- Spaces the two plates of a robot's hammer arm, 28 mm apart, and passes torque from gear to right plate: half of 4.2 N m.
- Datum, mm: pivot axis, arm parked; y rearward, z up.
- The pivot is a Ø6 screw, in Ø8 bushes that reach 3 mm in past each plate's inner face.
- The gear, Ø39.4 × 4, lies inside the left plate. Six M3 screws sit on 8.5 radius, every 60° from the rear. Every second one comes from the right plate into the gear; the others enter from the left and end at the gear's inner face. The pinion, at (−15, −20), and its bearing block keep 17.5 mm from the pivot axis.
- Hexagon posts, 5 across flats, join the plates at (30, 2) and (47, 4).
- A Ø4 lock pin enters 12.5 deep from the left at (24, −3).
- Three Ø2.3 wires come up from below, along the right plate, and run rearward. The arm swings 170° forward.
- Below: trough at z −17; lid at z −11.5, behind y 20.5.
- Yearly need: 1.

The wires decide the shape. They have to follow 170° of swing without being pulled, so the right side has a groove 7.5 mm deep, at 12.2 mm radius. A stroke winds about 40 mm of wire into it, and a channel leads on rearward.

Round the pivot the drum has a radius of 14.5 mm, inside the trough's 17. A recess on the left takes the gear, so drum and gear together fill the 28 mm. Three screws pass right through: 2.1 / 0.0085 / 3 = 82 N on each. The other three holes are blind, with room for the screws' tips.

A block runs 54 mm to the rear and keeps the plates in line. It has pockets for both posts and a hole for the lock pin. A 9 mm hole saves weight.

As a single piece with pockets from both sides, it is printed. ABS is stiff enough to space the plates, and a light fill keeps it light.

The part in FreeCAD (millimetres):

```python
"""Drum. Sketches are (y, z) from the robot's origin, with the pivot axis at (67, 49); x runs to the right from midway between the plates."""

import FreeCAD as App
import Part
from FreeCAD import Vector
from math import cos, radians, sin


def polar(centre, length, angle):
    return centre[0] + length * cos(radians(angle)), centre[1] + length * sin(radians(angle))


M3_CLEAR = 3.4
PRINT_GAP = 0.3
STANDOFF_AF = 5
NOSE_X = 26.5
PIVOT = (67, 49)
ARM_IN = 14
LOCK_L = 25
LOCK_HOLE = 4.1
ARM_LOCK = (91, 46)
MODULE = 1
GEAR_TEETH = 38
GEAR_T = 4
DRUM_R, DRUM_PCR, DRUM_END = 14.5, 8.5, 121
DRUM_HOLES = [polar(PIVOT, DRUM_PCR, a) for a in range(0, 360, 60)]
ARM_POSTS = [(97, 51), (114, 53)]
BUSH_D = 8
BLADE_D = 2.3
LOOP_X = ARM_IN - 1.5 * BLADE_D - PRINT_GAP


def prism(points, x0, x1):
    corners = [Vector(x0, y, z) for y, z in points]
    return Part.Face(Part.makePolygon(corners + corners[:1])).extrude(Vector(x1 - x0, 0, 0))


def discs(centres, d, x0, x1):
    return Part.makeCompound([Part.makeCylinder(d / 2, x1 - x0, Vector(x0, y, z), Vector(1, 0, 0)) for y, z in centres])


def hexagons(centres, across_flats, x0, x1):
    radius = across_flats / 2 / cos(radians(30))
    return Part.makeCompound([prism([polar(c, radius, a) for a in range(0, 360, 60)], x0, x1) for c in centres])


lead_x = LOOP_X - 1.5 * BLADE_D - PRINT_GAP

arm = prism([(PIVOT[0] + 8, 39.5), (DRUM_END, 42), (DRUM_END, 58), (PIVOT[0] + 8, 54)], -ARM_IN, ARM_IN)
end_edges = [e for e in arm.Edges if abs(e.CenterOfMass.y - DRUM_END) < 1e-4 and abs(e.CenterOfMass.x) < 1e-4]
arm = arm.makeFillet(1, end_edges)

drum = Part.makeCylinder(DRUM_R, 2 * ARM_IN, Vector(-ARM_IN, *PIVOT), Vector(1, 0, 0))
drum = drum.fuse(arm).removeSplitter()
drum = drum.cut(prism([polar(PIVOT, 16, 212.5), polar(PIVOT, 16, 277.5), polar(PIVOT, 20, 245)], -ARM_IN, ARM_IN))  # flat over the pinion
drum = drum.cut(discs([PIVOT], MODULE * (GEAR_TEETH + 4), -ARM_IN, GEAR_T - ARM_IN))
drum = drum.cut(discs([PIVOT], BUSH_D + PRINT_GAP, -ARM_IN, ARM_IN))
drum = drum.cut(discs(DRUM_HOLES[::2], M3_CLEAR, -ARM_IN, ARM_IN))
drum = drum.cut(discs(DRUM_HOLES[1::2], M3_CLEAR, -ARM_IN, GEAR_T + 2 - ARM_IN))  # room for the gear screws' tips
drum = drum.cut(discs([ARM_LOCK], LOCK_HOLE + PRINT_GAP, -ARM_IN, LOCK_L - NOSE_X + 1))
drum = drum.cut(hexagons(ARM_POSTS, STANDOFF_AF + PRINT_GAP, -ARM_IN, ARM_IN))
drum = drum.cut(discs([(105.5, 49)], 9, -ARM_IN, lead_x - 2))  # for lightness

# channel for the hub motor's wires, and the groove that they wind into as the arm strikes
start, middle, end = [Vector(lead_x, *polar(PIVOT, DRUM_R - BLADE_D, a)) for a in (250, 275, 300)]
groove = Part.Arc(start, middle, end).toShape()
bend = Part.Arc(end, Vector(lead_x, 80, 43), Vector(lead_x, 90, 45.8)).toShape()
lip = [(90, 45.8), (DRUM_END, 47.5), (DRUM_END, 44.5), (92, 43), (87, 42), (83, 38), (78, 30), polar(PIVOT, DRUM_R + 3, 255), polar(PIVOT, DRUM_R, 222)]
lip = Part.makePolygon([Vector(lead_x, y, z) for y, z in lip] + [start])
channel = Part.Face(Part.Wire([groove, bend] + lip.Edges))
drum = drum.cut(channel.extrude(Vector(ARM_IN - lead_x, 0, 0)))

result = drum.removeSplitter()
Part.show(result)
```
